Liquid from the two chambers of a diaphragm pump meets in this part and leaves through one delivery line, normally upward. 4,000 are needed a year. Positions are in mm from the part's centre on its main passage, x across the pump, y rearward, z up.
- Chamber joints: x ±101.5, z −37, facing down, each with two M6 screws from above at y ±23.
- A check valve sits in each joint: its rim and seat ring need a 33 bore, 7 deep, with an O-ring in the corner at the joint face. Its flap swings up to 24 above the joint, within radius 14.
- 1/2 NPT inside ports: top at z 42.5, front at y −40, right end at x 138. Top and front also take 1 inch NPT fittings outside.
- Pressure 8.3 bar; solids of 8 mm must pass.

The valve pockets set the height of this part. Each is 28 mm across above the valve bore and ends 27 mm from the joint, which leaves the flap 3 mm above its highest point. The passage runs above them.

Aluminium A380, die-cast, gives the passage with one tapered core from the right end, 17.5 mm down to 13 mm, closed at the left. Pins from below form the pockets. The valve bores are then machined to 33 mm with a small lead-in, so that the rubber rim enters without being cut.

At 8.3 bar a joint is pushed apart by 0.83 × π/4 × 33² = 710 N, or 355 N for each M6 screw. Small blind cores beside the screws keep the ears' walls even.

The top port carries the delivery line, so its outside 1 inch thread is cut on the lathe. At the front the screw ears would swing through the tool; that thread is cast, with blunter crests.

CAD program (CadQuery, mm):

```python
"""Discharge manifold."""

from math import asin, atan, cos, degrees, hypot, radians, sin, tan
import cadquery as cq

STOCK, DRAFT, RIB = 0.5, 1.5, 3
M6_CLEAR = 6.6
SEAT_D = 17
NPT_HALF = (1.814, 19.77, 9, -1)
NPT_ONE = (2.209, 30.83, 8, 1)
NPT_TAPER, NPT_HEIGHT, NPT_FLAT = 1 / 32, 0.745, 0.07  # the taper is that of the radius; height and flats are in pitches
DISCHARGE_Z = 241.5
UPPER_JOINT_Z = 204.5
VALVE_X, PAD_R, EAR_R, EAR_Y = 101.5, 20, 9, 23
TUBE_R, TUBE_END = 13.75, 138
BOSS_R, UPRIGHT_BOSS, FRONT_BOSS, BOSS_THREAD = 16.8, 42.5, 40, NPT_ONE[0] * NPT_ONE[2]
PIPE_R, BOSS_TURNED = 16.7, 19.5
GUSSET_X, GUSSET_H = 29, 21
DISCHARGE_SEAT = -4.5
PAD_CORES = [(x * 8, y * 18.9) for x in (-1, 1) for y in (-1, 1)]  # keep the solid ears' walls even
PORT_CORE_R = 8.75
BLIND_R = 6.5
PORT_DEPTH = 22.5
CHECK_BORE, CHECK_DEPTH, CHECK_LEAD, POCKET_R, POCKET_DEPTH, RISER_R = 33, 7, (0.3, 0.5), 14, 27, 12.5
EARS = [(0, -EAR_Y), (0, EAR_Y)]


def outline(*corners):
    """A polygon; a third number rounds that corner."""
    points = [c[:2] for c in corners]
    sketch = cq.Sketch().polygon([*points, points[0]])
    for corner in corners:
        if len(corner) > 2:
            nearest = cq.selectors.NearestToPointSelector((*corner[:2], 0))
            sketch = sketch.vertices(nearest).fillet(corner[2]).reset()
    return sketch


def turned(*corners):
    """Revolves (radius, height) corners about z."""
    return cq.Workplane("XZ").placeSketch(outline(*corners)).revolve(360, (0, 0, 0), (0, 1, 0))


def placed(plane, part):
    """Moves a part from the XY plane to another plane."""
    return cq.Workplane(obj=part.val().moved(cq.Location(plane)))


def pin(r, depth, angle=DRAFT):
    """A core pin or boss that narrows from the stock above a plane to a depth below it."""
    return turned((0, STOCK), (r, STOCK), (r - depth * tan(radians(angle)), -depth), (0, -depth))


def npt_radius(npt, z, crest):
    """The radius of a pipe thread's crests (1) or roots (-1) at z, which is 0 at its face."""
    pitch, d, _, way = npt
    return d / 2 + way * (crest * NPT_HEIGHT * pitch / 2 - z * NPT_TAPER)


def npt_groove(npt):
    pitch, _, turns, way = npt
    z, flank, halves = -turns * pitch, (NPT_HEIGHT + 0.04) * pitch, 2 * turns + 2
    root = npt_radius(npt, z, -1)
    side = [(root + way * run, NPT_FLAT * pitch / 2 + run * tan(radians(30))) for run in (0, flank)]
    corners = [(r, 0, z + w) for r, w in side] + [(r, 0, z - w) for r, w in side[::-1]]
    section = cq.Wire.makePolygon([cq.Vector(*c) for c in corners], close=True)
    helix = cq.Wire.makeHelix(
        pitch, pitch - z, root, cq.Vector(0, 0, z), cq.Vector(0, 0, 1), -way * degrees(atan(NPT_TAPER))
    ).Edges()[0]
    ends = [helix.paramAt(k / halves) for k in range(halves + 1)]
    path = cq.Wire.assembleEdges([helix.trim(a, b) for a, b in zip(ends, ends[1:])])
    return cq.Workplane(obj=cq.Solid.sweep(section, [], path, True, True))


def npt_crests(npt, depth, chamfer=45):
    """A pipe thread's chamfer and cone."""
    way, lead = npt[3], (NPT_HEIGHT * npt[0] + 0.25) / tan(radians(chamfer))
    return [(npt_radius(npt, 0, -1) - way * 0.25, 0), (npt_radius(npt, -lead, 1), -lead), (npt_radius(npt, -depth, 1), -depth)]


def pipe_port(npt, depth):
    """What is cut away for an inside pipe thread."""
    return turned((0, 0), *npt_crests(npt, depth), (0, -depth)).union(npt_groove(npt))


def pad_outline():
    """A valve housing with two ears."""
    lean = asin((PAD_R - EAR_R) / EAR_Y)
    nose, tip = PAD_R / cos(lean), EAR_Y + EAR_R / sin(lean)
    return outline((nose, 0, PAD_R), (0, tip, EAR_R), (-nose, 0, PAD_R), (0, -tip, EAR_R))


CHECK_MOUTH = [(0, STOCK), (CHECK_BORE / 2 - 0.3, STOCK), (CHECK_BORE / 2 - 0.7, STOCK - CHECK_DEPTH), (POCKET_R, STOCK - CHECK_DEPTH)]


def check_seat():
    # The bore that takes a check valve and its backup, with a lead-in for the rubber
    r = CHECK_BORE / 2
    return turned((0, 0), (r + CHECK_LEAD[0], 0), (r, -CHECK_LEAD[1]), (r, -CHECK_DEPTH), (0, -CHECK_DEPTH))


# The upright, front and end port
upright = cq.Plane((0, 0, UPRIGHT_BOSS), (0, -1, 0), (0, 0, 1))
front = cq.Plane((0, -FRONT_BOSS, 0), (0, 0, -1), (0, -1, 0))
end = cq.Plane((TUBE_END, 0, 0), (0, 0, -1), (1, 0, 0))

# Heights of the joint faces and of the screw seats
joint, seat = UPPER_JOINT_Z - DISCHARGE_Z, DISCHARGE_SEAT
height = abs(joint - seat)
joint_faces = [cq.Plane((x, 0, joint), (1, 0, 0), (0, 0, -1)) for x in (-VALVE_X, VALVE_X)]


def manifold_cores():
    # The passages along the tube, in the two bosses and in the valve housings
    reach = TUBE_END + VALVE_X + BLIND_R + 1
    tube = turned((0, 0), (PORT_CORE_R, 0), (BLIND_R, -reach, 4), (0, -reach))
    upright_pin = turned((0, STOCK), (PORT_CORE_R, STOCK), (PORT_CORE_R - 0.45, -UPRIGHT_BOSS - 5, 3), (0, -UPRIGHT_BOSS - 5))
    front_pin = pin(PORT_CORE_R, FRONT_BOSS + 3, 0.6)
    pocket = turned(
        *CHECK_MOUTH,
        (POCKET_R - 0.6, -POCKET_DEPTH),
        (RISER_R - 4, 1 - height),
        (RISER_R - 4.2, -abs(joint) - 1),
        (0, -abs(joint) - 1),
    )
    for x, y in EARS:
        pocket = pocket.union(pin(M6_CLEAR / 2 + 0.7, height + 2, angle=1).translate((x, y, 0)))
    for x, y in PAD_CORES:
        pocket = pocket.union(pin(2.4, 0.75 * height, angle=0.8).translate((x, y, 0)))
    return [placed(end, tube), placed(upright, upright_pin), placed(front, front_pin), *[placed(face, pocket) for face in joint_faces]]


def cast_thread():
    # The delivery port's 1 inch NPT thread is cut on the lathe. At the front boss the screw ears swing through the tool's place,
    # and there is no thread mill, so its thread is cast, with blunter crests and starts
    crests = [(r - 0.1, z) for r, z in npt_crests(NPT_ONE, BOSS_THREAD, 30)]
    return turned((0, 0), *crests, (0, -BOSS_THREAD)).cut(npt_groove(NPT_ONE))


def valve_housing():
    """A valve housing with a crowned top, which stands on its joint face."""
    crown = outline((-40, -1), (40, -1), (40, height + 0.1), (0, height + 0.8, 200), (-40, height + 0.1))
    return (
        cq.Workplane("XY", origin=(0, 0, -STOCK))
        .placeSketch(pad_outline())
        .extrude(height + 3)
        .intersect(cq.Workplane("YZ").placeSketch(crown).extrude(PAD_R + 1, both=True))
        .edges()
        .filter(lambda e: abs(e.Center().z - height) < 1)
        .fillet(1)
    )


def manifold_ribs():
    """The gussets of the two bosses and the ribs between the tube and the valve housings."""
    gusset = [(BOSS_R - 3, 9), (GUSSET_X + 3, 9), (BOSS_R - 1, GUSSET_H + 1), (BOSS_R - 3, GUSSET_H + 1)]
    upper = cq.Workplane("XZ").polyline(gusset).close().extrude(RIB / 2, both=True)

    # The front gusset thins away from the tube's middle
    half, depth = (RIB + 1.5) / 2, GUSSET_H + 5
    thin = half - depth * tan(radians(DRAFT))
    wedge = (
        cq.Workplane("YZ")
        .polyline([(0, -half), (0, half), (-depth, thin), (-depth, -thin)])
        .close()
        .extrude(GUSSET_X + 5)
    )
    forward = (
        cq.Workplane("XY")
        .polyline([(x, -h) for x, h in gusset])
        .close()
        .extrude(half, both=True)
        .intersect(wedge)
    )

    x = VALVE_X - PAD_R
    lower = (
        cq.Workplane("XZ")
        .polyline([(x - 12, 2 - TUBE_R), (x + 2, 2 - TUBE_R), (x + 2, -TUBE_R - 9)])
        .close()
        .extrude(RIB / 2, both=True)
    )
    ribs = upper.union(forward).union(lower).edges().fillet(1)
    return ribs.union(ribs.mirror("YZ"))


def meets_boss(edge):
    """Whether an edge is where the tube enters the bosses."""
    p = edge.positionAt(0.5)
    return abs(p.x) < BOSS_R + 2 and hypot(p.y, p.z) < TUBE_R + 0.01


def manifold_casting():
    length = TUBE_END + VALVE_X + TUBE_R
    tube = placed(end, turned((0, 0), (TUBE_R, 0, 1), (TUBE_R, -length, TUBE_R - 0.5), (0, -length)))
    front_boss = turned(
        (0, -BOSS_THREAD), (BOSS_R, -BOSS_THREAD), (BOSS_R + 0.6, 1 - FRONT_BOSS - BOSS_R, BOSS_R - 1), (0, 1 - FRONT_BOSS - BOSS_R)
    )
    upright_boss = turned((0, -BOSS_THREAD), (BOSS_R, -BOSS_THREAD), (BOSS_R, -UPRIGHT_BOSS - 12, 12), (0, -UPRIGHT_BOSS - 12))
    bosses = placed(front, front_boss).union(placed(upright, upright_boss))
    casting = tube.union(bosses).edges().filter(meets_boss).fillet(2)

    housing = valve_housing()
    for x in (-VALVE_X, VALVE_X):
        casting = casting.union(housing.translate((x, 0, joint)))
    # Round where the tube enters the housings; its blind end stops within the left one
    left = cq.selectors.BoxSelector((-VALVE_X - TUBE_R - 1, -TUBE_R, -TUBE_R), (PAD_R + 1 - VALVE_X, TUBE_R, -3))
    right = cq.selectors.BoxSelector((VALVE_X - PAD_R - 1, -TUBE_R, -TUBE_R), (VALVE_X + PAD_R + 1, TUBE_R, -3))
    casting = casting.edges(left + right).fillet(1.5)

    casting = (
        casting.union(manifold_ribs())
        .union(placed(front, cast_thread()))
        .union(placed(upright, turned((0, 0), (BOSS_R, 0), (BOSS_R, -BOSS_THREAD), (0, -BOSS_THREAD))))
    )
    for core in manifold_cores():
        casting = casting.cut(core)
    return casting


part = manifold_casting()

# 1 inch NPT
boss_side = [*npt_crests(NPT_ONE, (PIPE_R - npt_radius(NPT_ONE, 0, 1)) / NPT_TAPER), (PIPE_R, -BOSS_TURNED)]
part = part.cut(placed(upright, turned(*boss_side, (BOSS_R + 1, -BOSS_TURNED), (BOSS_R + 1, 0))))
part = part.cut(placed(upright, npt_groove(NPT_ONE)))

# 1/2 NPT
inside_thread = pipe_port(NPT_HALF, PORT_DEPTH)
for port in (upright, front, end):
    part = part.cut(placed(port, inside_thread))

# Joint faces and check valve seats
part = part.cut(
    cq.Workplane("XY", origin=(0, 0, joint))
    .pushPoints([(-VALVE_X, 0), (VALVE_X, 0)])
    .circle(EAR_Y + EAR_R + 1)
    .extrude(-2 * STOCK)
)
for face in joint_faces:
    part = part.cut(placed(face, check_seat()))

# Screw seats
part = part.cut(
    cq.Workplane("XY", origin=(0, 0, seat))
    .pushPoints([(x, y) for x in (-VALVE_X, VALVE_X) for _, y in EARS])
    .circle(SEAT_D / 2)
    .extrude(10)
)

result = part
```
